- Closes the underside of a spin coater's drum. The cavity above holds motor and mains supply and is swept with nitrogen, so neither vapour nor spills may enter from the bench.
- Datum: the drum's axis; angles from the machine's right, rear at 90°.
- Drum: a recess 249.6 mm in diameter and 6 mm deep. Six M4 threads open in its ledge on a 118.5 mm radius, from 15°. A 2.5 mm sponge cord lies in a groove 1.7 mm deep at the recess's edge.
- Feet: six, 28 mm in diameter, on a 97 mm radius about a point 10 mm behind the axis, one of them rearmost. Their M4 screws pass on into a flat metal chassis that lies on the cover.
- The machine weighs 8.6 kg: 84 N / 6 = 14 N per foot.
- Spilt acetone and isopropanol.
- 400 a year.

This cover has to keep the bench's vapour out of a cavity with a motor and mains in it, so it is a plain disc without vents. Polypropylene withstands the spilt solvents and adds little to the weight. The disc is routed from 6 mm sheet, with all holes cut from the outer face.

Its diameter is 249 mm, which leaves 0.3 mm all round in the recess and still covers the sponge cord. Screwed down on the ledge, it presses the cord from 2.5 to 1.7 mm. The 6 mm thickness fills the recess, so the underside ends level with the drum.

The six edge holes lie inside the cord, which runs on a 123.2 mm radius, so whatever creeps past a head gets into the cavity. Countersunk heads would shut them with only steel on plastic. So the holes are plain, 4.5 mm in diameter, for M4 x 16 pan-head screws with EPDM-faced sealing washers, 10 mm in diameter and about 2 mm thick. The screws still reach 8 mm into the ledge, and the feet, 12 mm high, leave room for the heads, which stand about 5 mm proud with their washers. The six holes for the feet are plain, 4.5 mm in diameter, and the feet cover them. Each foot's 14 N goes through the sheet to its edge, where the drum's ledge rests.

CAD program (FreeCAD, mm):

```python
"""Bottom cover. Shuts the drive cavity on a gasket, so that no spill or vapour gets in from the bench."""

import math

import FreeCAD as App
import Part
from FreeCAD import Vector

FEET = 6
FOOT_CIRCLE_R = 97
FOOT_SET_BACK = 10  # toward the open lid and the drain, with one foot rearmost
COVER_R = 124.5
COVER_T = 6
COVER_SCREW_R = 118.5
CLEARANCE = {2.5: 2.9, 3: 3.4, 4: 4.5, 5: 5.5, 6: 6.6}


def on_circle(r, count, z=0, start=0):
    angles = [math.radians(start + 360 * k / count) for k in range(count)]
    return [Vector(r * math.cos(a), r * math.sin(a), z) for a in angles]


FOOT_PLACES = [Vector(0, FOOT_SET_BACK, 0) + place for place in on_circle(FOOT_CIRCLE_R, FEET, 0, 90)]
COVER_SEATS = on_circle(COVER_SCREW_R, 6, 0, 15)


def holes(seats, d, depth):
    return [Part.makeCylinder(d / 2, depth, seat) for seat in seats]


cover = Part.makeCylinder(COVER_R, COVER_T)
cover = cover.cut(holes(COVER_SEATS, CLEARANCE[4], COVER_T))  # plain, for sealing washers under the heads
cover = cover.cut(holes(FOOT_PLACES, CLEARANCE[4], COVER_T))

result = cover.removeSplitter()
Part.show(result)
```
